Between a welding robot's forearm and its bending wrist, one link holds the drives of both joints, each with a 190 mm flange, a 150 mm body reaching 95 mm past it, eight M8 screws on a 172 mm circle, a 6 mm dowel and up to 1,070 N m. On that circle the screws lie at 30° and 60° in each quarter, and the dowel at 15° from +x, towards −y for the roll drive and towards −z for the bend drive. From the wrist centre, with y along the bend axis and z away from the forearm, the roll drive's flange seats at z −311, facing the forearm's 210 mm barrel that ends at z −356, and the bend drive's at y −16, facing a 216 mm barrel that begins at y −14. Each of these two barrels has a half-round notch for a 6 mm gauge pin in its edge, at +x when its joint stands at zero. A cover at y −105 takes M6 screws at (x, z) = (±56, 79), (±96, 17), (±91, −53), (±82, −126) and (±65, −213), a 44 × 33 mm cable bundle runs between the drives' bores, clamped on M5 screws at (±84.5, −82), and 300 links are needed a year.

The link is a hollow elbow with two precise seats at right angles. It hangs far out on the arm, so it is cast in A356 aluminium. Sand moulds with one core suit 300 a year and leave a way for the bundle from neck to barrel. That way has 10 mm corner radii, because square corners would thin the wall under the neck's blend. It is 48 mm wide, which leaves 2 mm on each side of the bundle. A way of 42 mm would be 2 mm narrower than the bundle, whose outer cables would chafe on the casting.

The neck is 210 mm across and the barrel 216 mm, flush with the neighbours. The neck's wall is 9 mm round the roll drive's flange, which sits 43 mm deep. Each seat has a milled bore that centres the drive. Eight M8 screws at 16 kN hold 8 × 16,000 × 0.15 × 0.086 = 1,650 N m by friction, against 1,070.

Both seats and the cover's face are milled from three sides. The large opening under the cover lets hands reach plugs and clamp. A half-round notch for a 6 mm gauge pin marks zero at each joint. The neck also has three shallow flutes.

The model, in FreeCAD:

```python
"""Wrist carrier."""

import FreeCAD as App
import Part
from FreeCAD import Vector
from math import acos, atan2, cos, degrees, hypot, radians, sin, tan

FOREARM = 610
PITCH = {5: 0.8, 6: 1, 8: 1.25}
POINT = 140  # drill point
LEAD_IN = 0.8
STOCK = 3  # on cast faces that are machined
RIDGE, FACE_DRAFT = 5.5, 1.2  # stock on a face that crosses the parting, and its slope from there
SPARE = 9  # a cast body runs this far past such a face
CORE_PRINT = 45


def facing(way, at):
    """The placement whose z looks along an axis ("+Y", "-Y" or "-Z"), at that place on the axis."""
    base = Vector(0, at, 0) if way[1] == "Y" else Vector(0, 0, at)
    return App.Placement(base, App.Rotation(Vector(1, 0, 0), {"+Y": -90, "-Y": 90, "-Z": 180}[way]))


def shifted(face, x, y, z):
    return face * App.Placement(Vector(x, y, z), App.Rotation())


def polar(r, angle):
    return r * cos(radians(angle)), r * sin(radians(angle))


def ring(d, count, first=0, without=()):
    return [polar(d / 2, first + k * 360 / count) for k in range(count) if k not in without]


def outline(points):
    """A face in the XZ plane through corners (x, z) or (x, z, radius); the first and the last corner are sharp."""
    corners = [Vector(p[0], 0, p[1]) for p in points]
    edges, last = [], corners[0]
    for k in range(1, len(points)):
        corner = corners[k]
        if len(points[k]) == 3:
            radius = points[k][2]
            back = (corners[k - 1] - corner).normalize()
            ahead = (corners[k + 1] - corner).normalize()
            half = back.getAngle(ahead) / 2
            start = corner + back * (radius / tan(half))
            end = corner + ahead * (radius / tan(half))
            middle = corner + (back + ahead).normalize() * (radius / sin(half) - radius)
            edges += [Part.makeLine(last, start), Part.Arc(start, middle, end).toShape()]
            last = end
        else:
            edges.append(Part.makeLine(last, corner))
            last = corner
    edges.append(Part.makeLine(last, corners[0]))
    return Part.Face(Part.Wire(edges))


def round_body(points, face=App.Placement()):
    """A solid of revolution about the face's z, from its half section (radius, height)."""
    body = outline(points).revolve(Vector(0, 0, 0), Vector(0, 0, 1), 360)
    return body.transformed(face.toMatrix())


def band(inner, outer, low, high):
    return [(inner / 2, low), (outer / 2, low), (outer / 2, high), (inner / 2, high)]


def holes(face, spots, d, depth, kind):
    """Like holes in one face, whose z points out of the metal. kind: tap, ream or flat."""
    pitch = PITCH[d]
    drill_d = {"tap": round(d - pitch + 0.01, 1), "ream": d - 0.2, "flat": d}[kind]
    end = depth + {"tap": 3 * pitch, "ream": 2, "flat": 0}[kind]
    r, core = d / 2, drill_d / 2
    step = [(core, -depth), (core, -end)] if core < r else []
    tip = end + (0 if kind == "flat" else core / tan(radians(POINT / 2)))
    points = [(0, 0), (r, 0), (r, -depth), *step, (0, -tip)]
    return [round_body(points, shifted(face, x, y, 0)) for x, y in spots]


def bore(face, steps):
    """A stepped bore into a face: (diameter, depth) from the mouth inward, each mouth with a lead-in."""
    points, top = [(0, 0)], 0
    for d, depth in steps:
        points += [(d / 2 + LEAD_IN, -top), (d / 2, -top - LEAD_IN), (d / 2, -depth)]
        top = depth
    return [round_body([*points, (0, -top)], face)]


def milled(face, d):
    """All metal above the face, out to this diameter, is milled away."""
    return [round_body(band(0, d, 0, 2 * SPARE), face)]


def pear(y, r, half, tail, corner):
    """The outline of a link at y: round about the Y axis, straight flanks, and a crowned tail toward -Z."""
    x, z, crown = half - corner, corner - tail, 12
    flank, end = degrees(atan2(z, x) + acos((r - corner) / hypot(x, z))), crown - 90

    def on_corner(angle, side):
        return Vector(side * (x + polar(corner, angle)[0]), y, z + polar(corner, angle)[1])

    hip = [Vector(side * polar(r, flank)[0], y, polar(r, flank)[1]) for side in (1, -1)]
    tip = Vector(0, y, on_corner(end, 1).z - on_corner(end, 1).x * tan(radians(crown / 2)))
    return Part.Wire([Part.Arc(hip[1], Vector(0, y, r), hip[0]).toShape(),
                      Part.makeLine(hip[0], on_corner(flank, 1)),
                      Part.Arc(*(on_corner(a, 1) for a in (flank, (flank + end) / 2, end))).toShape(),
                      Part.Arc(on_corner(end, 1), tip, on_corner(end, -1)).toShape(),
                      Part.Arc(*(on_corner(a, -1) for a in (end, (flank + end) / 2, flank))).toShape(),
                      Part.makeLine(on_corner(flank, -1), hip[1])])


def lofted(rows, ruled=False):
    """A link's body through rows (y, radius, half width of the tail, length of the tail, corner radius)."""
    return Part.makeLoft([pear(*row) for row in rows], True, ruled, False, 8)


def roof(face, ridge=RIDGE, size=1400):
    """What lies above a cast face's stock: two slopes that fall from a ridge over its y axis."""
    drop = size / 2 * tan(radians(FACE_DRAFT))
    wedge = outline([(0, 0), (size / 2, -drop), (size / 2, 60), (-size / 2, 60), (-size / 2, -drop)])
    wedge = wedge.translated(Vector(0, -size / 2, 0)).extrude(Vector(0, size, 0))
    return wedge.transformed(shifted(face, 0, 0, ridge).toMatrix())


def blended(slab, neck, radius):
    """Two cast bodies as one, with a fillet all round where they meet."""
    both = slab.fuse(neck)

    def on_both(edge):
        middle = Part.Vertex(edge.valueAt((edge.FirstParameter + edge.LastParameter) / 2))
        return all(body.distToShape(middle)[0] < 0.01 for body in (neck, slab))

    return both.makeFillet(radius, [e for e in both.Edges if not e.Degenerated and on_both(e)])


class MEDIUM:
    """Actuator. z = 0 is the output face; gear, bearings, motor, brake and encoder follow toward -z."""
    od = 190  # outer ring of the crossed roller bearing
    gear = 52  # length of the strain wave gear
    circle = 172  # screws in the outer ring
    screw = 8
    dowel = 6
    body = 150  # pilot of the frame
    flange = 12
    seat = -gear - flange
    thread = 2 * screw + 2


RIM = 20  # width of the face under a cover
COVER_SCREW = 6
CARRIER = (108, 84, 232, 40)  # outline: radius, half width, tail, corner
WRIST_RIM = 105
R_SEAM = 255
R_FACE = 235
B_FACE = 48
ZERO_PIN, ZERO_DEEP = 6, 8
BRIDGE = (84.5, -82)  # x and z of the carrier clamp's screws


def cover_spots(shape):
    """Screws of a cover, each (x, z): on each side two at the round end, two on the flank and one in the corner of the tail."""
    r, half, tail, corner = shape
    edge = RIM / 2 + 1
    lines = [e for e in pear(0, r - edge, half - edge, tail - edge, corner - edge).Edges if type(e.Curve) in (Part.Line, Part.LineSegment)]
    flank = max(lines, key=lambda e: e.CenterOfMass.x)
    ends = sorted((v.Point for v in flank.Vertexes), key=lambda p: -p.z)
    on_flank = [ends[0] + (ends[1] - ends[0]) * k for k in (0.22, 0.62)]
    x, z = polar(corner - edge, -45)
    right = [*(polar(r - edge, angle) for angle in (55, 10)),
             *((p.x, p.z) for p in on_flank),
             (half - corner + x, corner - tail + z)]
    return [(side * round(x), round(z)) for x, z in right for side in (1, -1)]


def inset(row, by):
    y, r, half, tail, corner = row
    return y, r - by, half - by, tail - by, max(corner - by, 8)


def link_skin(rows, neck, blend, rim, seam, end):
    """A link as cast: the body round its pitch axis and the neck round its roll axis, with stock on the three faces."""
    skin = blended(lofted(rows), round_body(neck), blend)
    r = rows[0][1] + 7
    barrel = outline([(0, -r), (r, -r - 5), (r, r), (-r, r), (-r, -r - 5)])
    barrel = barrel.translated(Vector(0, seam, 0)).extrude(Vector(0, 2 * SPARE, 0))
    skin = skin.cut(roof(facing("+Y", seam)).common(barrel))
    skin = skin.cut(roof(facing("-Y", -rim)))
    return skin.cut(roof(facing("-Z", end)))


def rim_cuts(shape, rim):
    face = facing("-Y", -rim)
    x, z = BRIDGE
    return [milled(face, 2 * shape[2] + 60),
            holes(face, cover_spots(shape), COVER_SCREW, 14, "tap"),
            holes(face, [(-x, z), (x, z)], 5, 10, "tap")]


def zero_notch(face, *spot):
    """A half-round notch in the edge of a seam. A gauge pin lies in the notches of two links when their joint stands at zero."""
    return holes(face, [spot], ZERO_PIN, ZERO_DEEP, "flat")


def mount_cuts(a, output, mouth):
    """Seat, pilot, threads and dowel for an actuator whose output face is given; its bore opens at mouth."""
    seat, deep = shifted(output, 0, 0, a.seat), mouth - a.seat
    steps = [(a.od + 2, deep), (a.body, deep + 32)] if deep else [(a.body, 32)]
    return [bore(shifted(output, 0, 0, mouth), steps),
            holes(seat, ring(a.circle, 12, 0, without=(0, 3, 6, 9)), a.screw, a.thread, "tap"),
            holes(seat, [polar(a.circle / 2, 15)], a.dowel, a.dowel + 2, "ream")]


CARRIER_SEAM = B_FACE + MEDIUM.seat
CARRIER_ROWS = [(-WRIST_RIM - SPARE, *CARRIER), (-85, 108, 84, 234, 40), (-58, 108, 75, 220, 40), (-32, 108, 58, 182, 38), (CARRIER_SEAM + SPARE, 108, 36, 118, 28)]
CARRIER_END, CARRIER_OUTPUT = R_SEAM + 1 - FOREARM, R_FACE - FOREARM
CARRIER_NECK = [(0, CARRIER_END - SPARE), (105, CARRIER_END - SPARE), (105, -266, 90), (80, -186, 70), (0, -140)]
FLUTE_D, FLUTE_PITCH, FLUTE_ENDS = 8, 18, [(105, -284), (98, -244)]  # three flutes in the neck; their ends as (radius, z)
CARRIER_WAY_W = 48  # the harness way clears the 44 mm bundle by 2 on each side
CARRIER_WAY_R = 10  # the round corners of the harness way leave a full wall under the neck's blend


def carrier_skin():
    return link_skin(CARRIER_ROWS, CARRIER_NECK, 6, WRIST_RIM, CARRIER_SEAM, CARRIER_END)


def carrier_room():
    # cored inside
    lip, a = inset(CARRIER_ROWS[0], RIM)[1:], MEDIUM
    seat = CARRIER_OUTPUT - a.seat
    side = [(-10, -200), (-16, -158), (-44, -132), (-60, -132), (-60, -200), (-10, -200)]
    way = Part.Face(Part.makePolygon([Vector(-CARRIER_WAY_W / 2, y, z) for y, z in side]))
    way = way.extrude(Vector(CARRIER_WAY_W, 0, 0))
    way = way.makeFillet(CARRIER_WAY_R, [e for e in way.Edges if e.BoundBox.XLength < 1])
    room = lofted([(-WRIST_RIM - CORE_PRINT, *lip), (-86, *lip), (-76, 100, 71, 218, 30), (CARRIER_SEAM - 28, 100, 56, 192, 30)], True)
    room = room.fuse(round_body(band(0, a.body - 2 * STOCK, -60, CARRIER_SEAM + CORE_PRINT), facing("+Y", 0)))
    room = room.fuse(way)
    room = room.fuse(round_body([(0, CARRIER_END - CORE_PRINT), (a.od / 2 - 2, CARRIER_END - CORE_PRINT), (a.od / 2 - 2, seat - STOCK), (a.body / 2 - STOCK, seat - STOCK),
                                 (a.body / 2 - STOCK, seat + 26), (96, seat + 32), (96, -264, 30), (74, -192, 60), (0, -150)]))
    return room.removeSplitter()


def carrier_cuts():
    return [*rim_cuts(CARRIER, WRIST_RIM),
            milled(facing("+Y", CARRIER_SEAM), 232),
            *mount_cuts(MEDIUM, facing("+Y", B_FACE), MEDIUM.seat),
            milled(facing("-Z", CARRIER_END), 230),
            *mount_cuts(MEDIUM, facing("-Z", CARRIER_OUTPUT), CARRIER_OUTPUT - CARRIER_END),
            zero_notch(facing("+Y", CARRIER_SEAM), CARRIER[0], 0),
            zero_notch(facing("-Z", CARRIER_END), CARRIER_NECK[1][0], 0)]


def flute_ways():
    """Where the middle of the ball cutter runs."""
    return [[Vector(x, round((r * r - x * x) ** 0.5 + 2.6, 1), z) for r, z in FLUTE_ENDS] for x in (-FLUTE_PITCH, 0, FLUTE_PITCH)]


def flute(start, end):
    r, length = FLUTE_D / 2, (end - start).Length
    y, z = polar(r, 45)
    half = Part.Wire([Part.Arc(Vector(0, 0, -r), Vector(0, y, -z), Vector(0, r, 0)).toShape(),
                      Part.makeLine(Vector(0, r, 0), Vector(0, r, length)),
                      Part.Arc(Vector(0, r, length), Vector(0, y, length + z), Vector(0, 0, length + r)).toShape(),
                      Part.makeLine(Vector(0, 0, length + r), Vector(0, 0, -r))])
    tool = Part.Face(half).revolve(Vector(0, 0, 0), Vector(0, 0, 1), 360)
    return tool.transformed(App.Placement(start, App.Rotation(Vector(0, 0, 1), end - start)).toMatrix())


link = carrier_skin().cut(carrier_room())
for tools in carrier_cuts():
    link = link.cut(tools)
link = link.cut([flute(*way) for way in flute_ways()])

result = link
Part.show(result)
```
